Two uprights carry the upper half of our reception robot. They stand on the base plate and support the top deck 905 mm higher; each end gets one M8 screw on its axis.

Heights from the post's foot: a lower deck braces it at 104, a middle deck hangs on it at 365, and a side plate that holds the screen is fixed at 555 and 855. Decks bolt to the front face, side plates to the outer face, all with M6. The assembler must find the height of the middle deck and the side plate without measuring. Cables are tied along the posts.

When someone presses the screen, each post sees 15 N, 1,000 mm above its foot, pushing backward. The decks have 31 mm square openings for the posts. We need 600 a year, and cost matters.

Stock 30 × 30 mm aluminium profile with 8 mm slots is the cheap answer: it passes the deck openings with 0.5 mm each side and takes slot nuts for every M6 screw, so no threads have to be cut in its sides.

The post is sawn to 905 mm and threaded M8 for 22 mm at both ends, in the profile's 6.8 mm core hole.

Slot nuts slide, so they can't set a height. Two 5 mm cross holes take spring pins for that: one from front to back at 362.5 mm, whose pin carries the middle deck's underside at 365 mm, and one across at 705 mm, which locates the side plate between its two screws.

Strength isn't the limit. The press bends the post most at the lower deck, with 15 N × (1,000 − 104) mm = 13.4 N m; on a section modulus of about 2,500 mm³ that is 5 MPa.

The model, in build123d:

```python
"""Mast post."""

from build123d import *

BASE_Z = 87
BASE_T = 8
BASE_TOP = BASE_Z + BASE_T
MID_Z = 460
TOP_Z = 1000
POST = 30
POST_CORE = 6.8
PIN_D = 5
CHEEK_PIN_Z = 800
DECK_PIN_Z = MID_Z - 2.5
X, Y, Z = Vector(1, 0, 0), Vector(0, 1, 0), Vector(0, 0, 1)
LOW = (Align.CENTER, Align.CENTER, Align.MIN)


def at(point, way=Z, across=None):
    return Plane(point, x_dir=across, z_dir=way).location


def drill(d, places, depth=None):
    with Locations(*places):
        Hole(d / 2, depth)


def post_section():
    """30 x 30 profile with 8 mm slots."""
    slot = [(4.1, 15), (4.1, 12.8), (8.25, 12.8), (8.25, 10.5), (3.75, 6)]
    with BuildSketch() as section:
        RectangleRounded(POST, POST, 2)
        with PolarLocations(0, 4):
            Polygon(*[(-x, y) for x, y in slot], *slot[::-1], align=None, mode=Mode.SUBTRACT)
        Circle(POST_CORE / 2, mode=Mode.SUBTRACT)
    return section.sketch


POST_L, POST_THREAD = TOP_Z - BASE_TOP, 22

with BuildPart() as post:
    extrude(post_section(), POST_L)
    for place in (at((0, 0, 0)), at((0, 0, POST_L), -Z)):
        with Locations(place):
            Cylinder(4, POST_THREAD, align=LOW, mode=Mode.SUBTRACT)
    drill(PIN_D, [at((0, 0, CHEEK_PIN_Z - BASE_TOP), X), at((0, 0, DECK_PIN_Z - BASE_TOP), Y)])

result = post.part
```
